Eight loop-end strings need an anchor at the tail of a mandolin. Heights are from the rim's top edge.

- The tail is an upright round of 115 mm radius, 36 mm high. Solid wood to fasten into is 32 mm wide at its middle and 17 mm deep. Trim stands 3.5 mm above the rim.
- A strap pin enters the wood on the centre line at −16.5 mm, about 7.4 mm thick where it passes this part.
- The strings pull 785 N in all, none more than 110 N. They should come off a smooth edge about 7.5 mm up and rise to a saddle 153 mm away and 35 mm high. The saddle can be raised another 3 mm without the strings touching anything.
- Loops must go on by hand and stay on when slack.
- The player's forearm rests here. Indoors, with sweat.
- 2,000 a year.

Hooks, string edge and arm rest can be one piece if it is cast, so I choose die-cast aluminium A380, chromed against sweat. A 4 mm flange follows the tail, and a 2.2 mm plate with 2 mm skirts reaches forward over the strings. They enter through two windows over a bar rounded to 2.5 mm.

The eight hooks step sideways by 3.6 mm and alternate between two heights 4 mm apart, which gives each loop room. A hook is about 2.7 mm thick at the flange. Its lip keeps the loop within 2 mm of the flange: 110 N × 2 mm / 2.0 mm³ = 110 MPa, below the alloy's yield of about 160 MPa.

Walls have 1 to 2° of draft, and one slide forms the hooks' undersides and lips.

Three countersunk 3.3 mm holes, two at −12 mm and one at −27 mm, keep the screws in the solid wood. The low one works best against tipping. An 8 mm hole clears the strap pin.

CAD program (CadQuery, mm):

```python
"""Tailpiece.

The origin is on the bar that the strings bend over, 7.5 mm above the rim's top edge.
Y runs forward along the strings, tilted up 8 degrees from the rim.
Only the heights of the screws and the strap pin are given from the rim's top edge.
"""

import math
import cadquery as cq

TAIL_R = 115
TAIL_CLEAR_D = 3.3
TAIL_SINK_D = 6
TAIL_BAR_Z, TAIL_TILT, DRAFT = 7.5, 8, 2
TAIL_PLAN = [(18.2, -12), (22, 37), (4.6, 42.5)]
TAIL_PLATE_T, TAIL_ROOM, SKIRT_T, SKIRT_H, SKIRT_A = 2.2, 2.6, 2, 3.5, 9  # the strings clear the plate with the saddle 3 mm up
FLANGE_T, FLANGE_H, FLANGE_R = 4, 43, 27  # bears the strings and a forearm on the plate
WINDOW_X, WINDOW_Y, TAIL_CORNER_R, TAIL_EDGE_R, TAIL_BAR_R = (1, 16.6), 9, 1.5, 0.9, 2.5
HOOK_X, HOOK_PITCH, HOOK_D, HOOK_L, HOOK_ROOT_R, HOOK_Z = 3.7, 3.6, 2.8, 4.6, 0.5, (-7, -11)
LIP_D, LIP_L, LIP_A, LIP_R = 2, 2.4, TAIL_TILT + DRAFT, 0.3  # under each hook's tip, to keep a slack loop on
TAIL_SCREWS = [(-5.5, -12), (5.5, -12), (0, -27)]  # degrees round the tail, and height
PIN_Z = -16.5
PIN_CLEAR_D = 8


def tan(degrees):
    return math.tan(math.radians(degrees))


def mirrored(half):
    """The corners of an outline that is symmetric about Y."""
    return [*half, *[(-x, y) for x, y in reversed(half)]]


def tilted(point, angle):
    """A place at the point, turned about X."""
    return cq.Location(point, (1, 0, 0), angle)


def round_tail(angle, z):
    """A place on the tailpiece's flange, with Z pointing outward."""
    return cq.Location((0, TAIL_R, z), (0, 0, 1), angle) * tilted((0, -TAIL_R - FLANGE_T, 0), 90)


TAIL = tilted((0, 0, TAIL_BAR_Z), TAIL_TILT)  # on the bar that the strings bend over
TAIL_SCREW_AT = [round_tail(*screw) for screw in TAIL_SCREWS]
SKIRT = tilted((0, 0, -SKIRT_H), SKIRT_A)  # on the tailpiece: the lower edges of its skirts
PIN_AT = round_tail(0, PIN_Z)


def hook_at(k):
    n = int(abs(k - 3.5))
    x, z = math.copysign(HOOK_X + n * HOOK_PITCH, k - 3.5), HOOK_Z[n % 2]
    return cq.Vector(x, TAIL_R - math.sqrt((TAIL_R + FLANGE_T) ** 2 - x**2) + z * tan(TAIL_TILT), z)


def all_above(place):
    """A block that covers everything on the +Z side of a place."""
    return cq.Workplane(cq.Plane(place)).rect(600, 600).extrude(300)


def tail_form(wall, height, radius):
    """A round of the body's tail, grown by wall, closed at height and rounded there."""
    base = TAIL.inverse * cq.Location((0, TAIL_R, -100), (0, 0, 1), 90)
    return (
        cq.Workplane(cq.Plane(base))
        .circle(TAIL_R + wall)
        .extrude(200)
        .cut(all_above(tilted((0, 0, height), DRAFT)))
        .faces(">Z")
        .edges()
        .fillet(radius)
    )


def tail_room():
    """All that lies inside the flange, under the plate and below the skirts."""
    (x0, y0), (x1, y1) = TAIL_PLAN[:2]
    form = tail_form(0, TAIL_ROOM, 3.5)
    return (
        cq.Workplane(origin=(0, 0, -60))
        .polyline(mirrored([(x0 - SKIRT_T, y0), (2 * x1 - x0 - SKIRT_T, 2 * y1 - y0)]))
        .close()
        .extrude(120)
        .intersect(form)
        .faces(">Z")
        .edges("not (<Y or >Y)")
        .fillet(TAIL_EDGE_R)
        .union(form.cut(all_above(SKIRT)))
    )


def tail_windows():
    """The strings go in through them, over a rounded bar."""
    x0, x1 = WINDOW_X
    half = (x1 - x0) / 2
    return (
        cq.Workplane(cq.Plane(tilted(((x0 + x1) / 2, WINDOW_Y, -TAIL_BAR_R - 1), DRAFT)))
        .polyline(mirrored([(half + 80 * tan(1), -80), (half, 0)]))
        .close()
        .extrude(12)
        .mirror("YZ", union=True)
        .cut(tail_form(FLANGE_T + 0.1, 0, TAIL_BAR_R))
    )


def string_hook():
    """Along -Y from inside the flange, with its lip turned down."""
    shank = cq.Solid.makeCone(HOOK_D / 2, HOOK_D / 2 - (HOOK_L + 1) * tan(DRAFT), HOOK_L + 1)
    lip = cq.Solid.makeCone(LIP_D / 2 - LIP_L * tan(DRAFT), LIP_D / 2, LIP_L)
    lip_at = tilted((0, LIP_D / 2 + 2 * LIP_R - HOOK_L, 0), -LIP_A) * cq.Location((0, 0, -LIP_L))
    return (
        cq.Workplane(obj=shank.moved(tilted((0, 1, 0), 90)))
        .union(cq.Workplane(obj=lip.moved(lip_at)))
        .edges("<Y or <Z")
        .fillet(LIP_R)
    )


def tail_casting():
    plan = (
        cq.Workplane(origin=(0, 0, -60))
        .polyline(mirrored(TAIL_PLAN))
        .close()
        .extrude(120)
        .edges("|Z and (not <Y)")
        .fillet(TAIL_CORNER_R)
    )
    flange = (
        cq.Workplane("XZ", origin=(0, 50, FLANGE_R - FLANGE_H))
        .moveTo(-FLANGE_R, FLANGE_H)
        .lineTo(-FLANGE_R, 0)
        .threePointArc((0, -FLANGE_R), (FLANGE_R, 0))
        .lineTo(FLANGE_R, FLANGE_H)
        .close()
        .extrude(70, taper=DRAFT / 2)
    )
    gate = tilted((0, TAIL_PLAN[-1][1], TAIL_ROOM + TAIL_PLATE_T + 0.7), -LIP_A)  # the tip is square to the die, where the gate is trimmed
    casting = (
        tail_form(FLANGE_T, TAIL_ROOM + TAIL_PLATE_T, 6)
        .intersect(plan)
        .faces(">Z")
        .edges("%LINE")
        .fillet(TAIL_EDGE_R)
        .intersect(flange)
        .cut(all_above(gate * tilted((0, 0, 0), -90)))
        .cut(tail_room())
        .cut(tail_windows())
    )
    hook = string_hook()
    roots = [hook_at(k) for k in range(8)]
    for root in roots:
        casting = casting.union(hook.translate(root))
    return (
        casting.edges()
        .filter(lambda e: any((e.Center() - root).Length < HOOK_D / 2 for root in roots))
        .fillet(HOOK_ROOT_R)
    )


tail = tail_casting()
for screw in TAIL_SCREW_AT:
    tail = tail.copyWorkplane(cq.Workplane(cq.Plane(TAIL.inverse * screw))).cskHole(
        TAIL_CLEAR_D, TAIL_SINK_D, 90, depth=5
    )
tail = tail.copyWorkplane(cq.Workplane(cq.Plane(TAIL.inverse * PIN_AT))).hole(PIN_CLEAR_D, 5)

result = tail
```
